Sixty times a year we weld a box column, 400 deep, that carries a welding robot's boom. This is one of its two broad sides, from the flare upward.

Take x from the column's axis and heights from the foot flange's top. Below 860 another plate continues it, butted from x = −225 to 135. The back plate's outer face is at x = −225. The front plate's is at x = 135 up to 2,410, then leans out to 425 at 3,125, where the head flange sits. A 170 tube crosses the column at x = −45, height 2,970, and is welded in.

A welding wire conduit, 10 thick and never bent tighter than 250 radius, must enter here at x = 45. It starts 65 outside the outer face at height 765, rises straight, turns inward at 825, and is 100 inside the face at 1,350.

The boom bends the column with 9 kN m. The shaft should lean less than 0.4 mrad.

The outline follows the neighbours, so the plate's own choices are thickness and the conduit's way in.

With 12 mm plate all round, the 360 × 400 shaft has I = 3.7 × 10⁸ mm⁴. Over 2,265 mm it leans 9 × 10⁶ × 2,265 / (210,000 × 3.7 × 10⁸) = 0.26 mrad, inside the limit. Stress stays below 10 MPa, so S355 is chosen for welding, not strength.

The conduit rises 525 while it moves in 165, so it crosses the wall at a shallow angle. In 12 mm of plate that takes 38 mm of height, plus 33 mm for its own thickness. A round hole would have to be over 70 across. I cut an upright slot instead, 20 × 110 with rounded ends, centred at 1,050.

The tube's hole is 172, which is 2 larger than a true 170 tube. A hole of 170.1 would leave 0.05 all round. That is too tight: the laser strays by a few tenths in 12 mm plate, a 170 tube may measure 1% over, or 1.7, and it must pass through both sides. So measure the tube before cutting, and if it isn't a true 170, keep the hole 2 larger than it measures; the weld covers the gap of 1. I ask the opposite side's designer for the same hole. Laser cutting gives outline, hole and slot in one go.

The model, in CadQuery:

```python
"""Far shaft side. With the slot for the wire's conduit. Drawn lying flat: x as in the column, heights from the foot flange's top along y, the outer face on z = 0"""

import cadquery as cq

COLUMN_H = 3125
COLUMN_T = 12
SHAFT_X0 = -225
SHAFT_X1 = 135
HEAD_X1 = 425
FLARE_H, KNEE_H = 860, 2410  # the plates are butt welded at the flare, as the laser's table is 3 m
SHAFT_X = (SHAFT_X0 + SHAFT_X1) / 2
PORT_D = 170  # the tube, to be measured before cutting; its hole is 2 larger
PORT_H = 2970
SPOOL = (300, 100)
SPOOL_AT = (-95, 600)
CONDUIT_D = 10
CONDUIT_SLOT = (20, 110)
CONDUIT_H = 1050


def window(size, corner, depth, at=(0, 0)):
    """The cutter of a round-cornered opening through a flat piece."""
    return (
        cq.Workplane("XY")
        .box(*size, depth, centered=(True, True, False))
        .edges("|Z")
        .fillet(corner)
        .translate((*at, 0))
    )


def make_shaft_side():
    outline = [(SHAFT_X0, FLARE_H), (SHAFT_X1, FLARE_H), (SHAFT_X1, KNEE_H), (HEAD_X1, COLUMN_H), (SHAFT_X0, COLUMN_H)]
    return (
        cq.Workplane("XY")
        .polyline(outline)
        .close()
        .extrude(COLUMN_T)
        .moveTo(SHAFT_X, PORT_H)
        .circle((PORT_D + 2) / 2)
        .cutThruAll()
    )


CONDUIT_X = SPOOL_AT[0] + SPOOL[0] / 2 - CONDUIT_D

result = make_shaft_side().cut(
    window(CONDUIT_SLOT, CONDUIT_SLOT[0] / 2 - 1, COLUMN_T, (CONDUIT_X, CONDUIT_H))
)
```
